Each side of a robot's shoulder is an open, hollow cheek that holds joint parts and cables. It needs a removable closure, the same for left and right.

Positions are from the shoulder pivot on the cheek's flat rim, x down.
- The rim is a teardrop: radius 77 mm round the pivot, 48 mm round a point at x = 92, joined by tangents.
- M4 threads at x = -67 and x = 126, each 15 mm either side of the centre line.
- Inside, a ring of screw heads stands 10 mm out of the rim's plane, up to 27.5 mm from the pivot.
- A 2 mm foam gasket on the rim must end up 1.4 mm thick.
- The joint is checked for leaks with air after assembly, through an M6 connection that is then plugged.
- Daily washing, IP67.
- Two per robot, 800 a year.

One shape can serve both sides if its outline and screws are symmetrical about the centre line, so a single sand pattern makes all 800. The material is A356, with 3.5 mm walls and 3° of draft.

The inner screw heads set the height. The crown rises 15 mm above the rim and is arched across at 330 mm radius. With the gasket's 1.4 mm, its inside clears the heads by nearly 2 mm.

The four screws stand in two flat raised pads, with solid 18 mm columns below them, so the holes never open into the dry room. The heads are sunk 4.5 mm; these round seats can hold a little water, which I accept for a smooth outside. Under each column a 7 mm land projects 1.4 mm past the rim and fixes the gasket's squeeze.

The M6 test thread goes through a thickened boss 80 mm below the pivot and 36 mm to one side, clear of the screw heads.

The model, in build123d:

```python
"""Shoulder cover. The origin is on the pivot's axis, in the plane of the cover's own rim, 1.4 mm outside the cheek's; x is down and z outward."""

import math
from collections import namedtuple
from functools import cache
from build123d import *

LEFT, RIGHT = 1, -1
SIDES = (LEFT, RIGHT)
STOCK = 2
PRINT = 12
COVER_WALL = 3.5
GASKET = 1.4
LAND = 7
RIM_STOCK = STOCK + GASKET
LEAD = 0.5
PITCH = {3: 0.5, 4: 0.7, 5: 0.8, 6: 1, 8: 1.25, 10: 1}  # the pitch for M10 is a fine one
CLEAR = {3: 3.4, 4: 4.5, 5: 5.5, 6: 6.6, 8: 9}
FOOT = 200
CHEEK_R = 77
LOBE_R = 48
LOBE_DROP = 92
SHOULDER_COVER_RISE, SHOULDER_COVER_CROWN = 15, 330
SHOULDER_PADS, PAD_HOLES, PAD_W, PAD_RISE = (-67, 126), 30, 13, 1.5
TEST_PORT = (80, 36)
GLAND_W = 1.5
CENTRE = [(0, 0)]


def polar(r, degrees):
    return r * math.cos(math.radians(degrees)), r * math.sin(math.radians(degrees))


def both(*points):
    """Points and their images across the x axis."""
    return [(x, side * y) for x, y in points for side in (SIDES if y else (1,))]


def outline(rounds, inset=0):
    """The face that tangents and arcs enclose round circles (x, y, r), anticlockwise; a negative r is a hollow."""
    rounds = [(x, y, r - inset) for x, y, r in rounds]
    pairs = list(zip(rounds, rounds[1:] + rounds[:1]))
    normals = [math.degrees(math.atan2(b[1] - a[1], b[0] - a[0]) - math.acos((a[2] - b[2]) / math.dist(a[:2], b[:2]))) for a, b in pairs]
    on = lambda c, angle: Vector(c[:2]) + Vector(polar(c[2], angle))
    with BuildSketch() as sketch:
        with BuildLine():
            for k, (a, b) in enumerate(pairs):
                come, go = normals[k - 1], normals[k]
                turn = (go - come) % 360 if a[2] > 0 else -((come - go) % 360)
                ThreePointArc(on(a, come), on(a, come + turn / 2), on(a, go))
                Line(on(a, go), on(b, go))
        make_face()
    return sketch.sketch


def panel(length, width, r, at=(0, 0)):
    with BuildSketch() as sketch:
        with Locations(at):
            RectangleRounded(length, width, r) if r else Rectangle(length, width)
    return sketch.sketch


def discs(d, points=CENTRE):
    with BuildSketch() as sketch:
        with Locations(*points):
            Circle(d / 2)
    return sketch.sketch


def obround(a, b, width):
    return outline([(*a, width / 2), (*b, width / 2)])


def arc_slot(r, start, end, width):
    """A slot with round ends along a circle; a whole turn makes a ring."""
    if end - start == 360:
        return discs(2 * r + width) - discs(2 * r - width)
    with BuildSketch() as sketch:
        with BuildLine(mode=Mode.PRIVATE) as middle:
            CenterArc((0, 0), r, start, end - start)
        SlotArc(middle.edge(), width)
    return sketch.sketch


def polygon(points):
    area = sum(a[0] * b[1] - a[1] * b[0] for a, b in zip(points, points[1:] + points[:1]))
    with BuildSketch() as sketch:
        Polygon(*(points if area > 0 else points[::-1]), align=None)
    return sketch.sketch


def pad(plane, sketch, start, end, taper=0, mode=Mode.ADD):
    """Extrudes a sketch from one height over a plane to another, narrowing by the taper."""
    for face in (plane.offset(start) * sketch).faces():
        extrude(face if end > start else -face, abs(end - start), taper=taper, mode=mode)


def pocket(plane, sketch, start, end, taper=0):
    pad(plane, sketch, start, end, taper, Mode.SUBTRACT)


def turn(section, plane=Plane.XY, mode=Mode.ADD):
    """Revolves a section of (radius, height) points about the plane's normal."""
    revolve(plane.location * (Plane.XZ * polygon(section)), Axis(plane.origin, plane.z_dir), mode=mode)


def stepped(outside, inside=(), lead=LEAD):
    """Section of a turned piece. Each list runs start, diameter, height, diameter, ... end; every outer corner gets the lead-in."""
    chain = lambda s: [(s[k] / 2, s[k + j]) for k in range(1, len(s), 2) for j in (-1, 1)]
    sharp = chain(outside) + chain(inside or (outside[0], 0, outside[-1]))[::-1]
    section = []
    for a, b, c in zip(sharp[-1:] + sharp, sharp, sharp[1:] + sharp[:1]):
        come, go = Vector(b) - Vector(a), Vector(c) - Vector(b)
        if lead and b[0] and come.cross(go).Z > 0 and min(come.length, go.length) > 2.5 * lead:
            section += [(p.X, p.Y) for p in (Vector(b) - come.normalized() * lead, Vector(b) + go.normalized() * lead)]
        else:
            section.append(b)
    return section


Cut = namedtuple("Cut", "name kind plane points d depth over cored through lead", defaults=(0, 0, False, LEAD))


def faced(name, plane, length, width, at=(0, 0)):
    return Cut(name, "face", plane, [at], (length, width), 0, STOCK)


def machine(cuts):
    """Takes the machined features out of the part that is being built."""
    for cut in cuts:
        top = cut.over + 0.5 * bool(cut.over)
        if cut.kind == "face":
            pocket(cut.plane, panel(*cut.d, 0, cut.points[0]), 0, top)
        elif cut.kind == "groove":
            turn(stepped((-cut.depth, cut.d + GLAND_W, 0), (-cut.depth, cut.d - GLAND_W, 0), 0), cut.plane, Mode.SUBTRACT)
        elif cut.kind == "slot":
            for a, b in cut.points:
                pocket(cut.plane, obround(a, b, cut.d), -cut.depth, top)
        elif cut.kind == "arc":
            pocket(cut.plane, arc_slot(*cut.points[0], cut.d), -cut.depth, top)
        elif cut.kind == "lands":
            pocket(cut.plane, discs(3 * FOOT) - discs(cut.d, cut.points), -cut.depth, top)
        elif cut.kind == "chamfer":
            turn([(0, 0), (cut.d / 2 + cut.lead, 0), (cut.d / 2, -cut.lead), (0, -cut.lead)], cut.plane, Mode.SUBTRACT)
        else:
            r, floor = cut.d / 2, -cut.depth
            section = [(r + cut.lead, top), (r, -cut.lead)] if cut.kind == "bore" and cut.lead else [(r, top)]
            section.append((r, floor))
            core = cut.cored / 2 * (cut.kind == "boss")
            if cut.kind == "tap" and not cut.through:
                r -= PITCH[cut.d] / 2
                section += [(r, floor), (r, floor := floor - 2 * PITCH[cut.d])]
            if cut.kind == "ream" and not cut.through:
                section += [(r - 0.1, floor), (r - 0.1, floor := floor - 1)]
            with BuildPart(mode=Mode.PRIVATE) as tool:
                turn([(core, top), *section, (core, floor)])
            add([tool.part.moved(cut.plane.location * Pos(*point)) for point in cut.points], mode=Mode.SUBTRACT)


def level(z, x=0):
    return Plane((x, 0, z), (1, 0, 0), (0, 0, 1))


def back_of(plane):
    return Plane(plane.origin, plane.x_dir, -plane.z_dir)


UNDERSIDE = back_of(level(0))
CHEEK = ((0, 0, CHEEK_R), (LOBE_DROP, 0, LOBE_R))
SHOULDER_SCREWS = both(*[(x, PAD_HOLES / 2) for x in SHOULDER_PADS])


def cleared(name, plane, points, size, thickness):
    return Cut(name, "drill", plane, points, CLEAR[size], thickness, through=True)


def crowned(rounds, rise, crown, edge, inset=0):
    """A teardrop with drafted sides and a top that is arched across it; with an inset, the room under it."""
    with BuildPart() as part:
        pad(Plane.XY, outline(rounds, inset), -RIM_STOCK - inset / 2, rise + 5, 3)
        pad(Plane.YZ, discs(2 * (crown - inset), [(0, rise - crown)]), -200, 200, mode=Mode.INTERSECT)
        fillet(part.faces().filter_by(GeomType.CYLINDER).sort_by(SortBy.AREA)[-1].edges(), edge)
    return part.part


def raised_pad(a, b, rise, crown):
    """A flat pad between two holes on an arched cover."""
    pad(Plane.XY, obround(a, b, PAD_W + 1.5), pad_top(a, b, rise, crown) - 7, pad_top(a, b, rise, crown), 8)


def pad_top(a, b, rise, crown):
    return round(rise + PAD_RISE - ((a[1] + b[1]) / 2) ** 2 / (2 * crown) * 0.8, 1)


@cache
def shoulder_cover_skin():
    with BuildPart() as part:
        add(crowned(CHEEK, SHOULDER_COVER_RISE, SHOULDER_COVER_CROWN, 4))
        for a, b in zip(SHOULDER_SCREWS[::2], SHOULDER_SCREWS[1::2]):
            raised_pad(a, b, SHOULDER_COVER_RISE, SHOULDER_COVER_CROWN)
    return part.part


def rim_cuts(skin, screws, seat, land_places=None):
    box, lands = skin.bounding_box(), UNDERSIDE.offset(GASKET)
    return [
        faced("lands", lands, round(box.size.X) + 8, round(box.size.Y) + 4, (round(box.center().X), 0)),
        Cut("gasket face", "lands", lands, land_places or screws, LAND, GASKET),
        cleared("screw holes", lands, screws, 4, GASKET + seat + 0.5),
    ]


@cache
def shoulder_cover_room():
    with BuildPart() as part:
        add(crowned(CHEEK, SHOULDER_COVER_RISE, SHOULDER_COVER_CROWN, 2, COVER_WALL))
        pocket(Plane.XY, discs(18, SHOULDER_SCREWS), SHOULDER_COVER_RISE, -PRINT / 2, 3)
        pocket(Plane.XY, discs(14, [TEST_PORT]), SHOULDER_COVER_RISE, 4, 5)
    return part.part


def shoulder_cover_cuts():
    top = SHOULDER_COVER_RISE + PAD_RISE
    return [
        *rim_cuts(shoulder_cover_skin(), SHOULDER_SCREWS, top - 4.5),
        Cut("screw seats", "spot", level(top), SHOULDER_SCREWS, 7.5, 4.5),
        Cut("leak test port", "tap", level(SHOULDER_COVER_RISE - 1.5), [TEST_PORT], 6, SHOULDER_COVER_RISE - 5.5, through=True),
    ]


skin = shoulder_cover_skin()
room = shoulder_cover_room()
cuts = shoulder_cover_cuts()

with BuildPart() as part:
    add(skin)
    add(room, mode=Mode.SUBTRACT)
    machine(cuts)

result = part.part
```
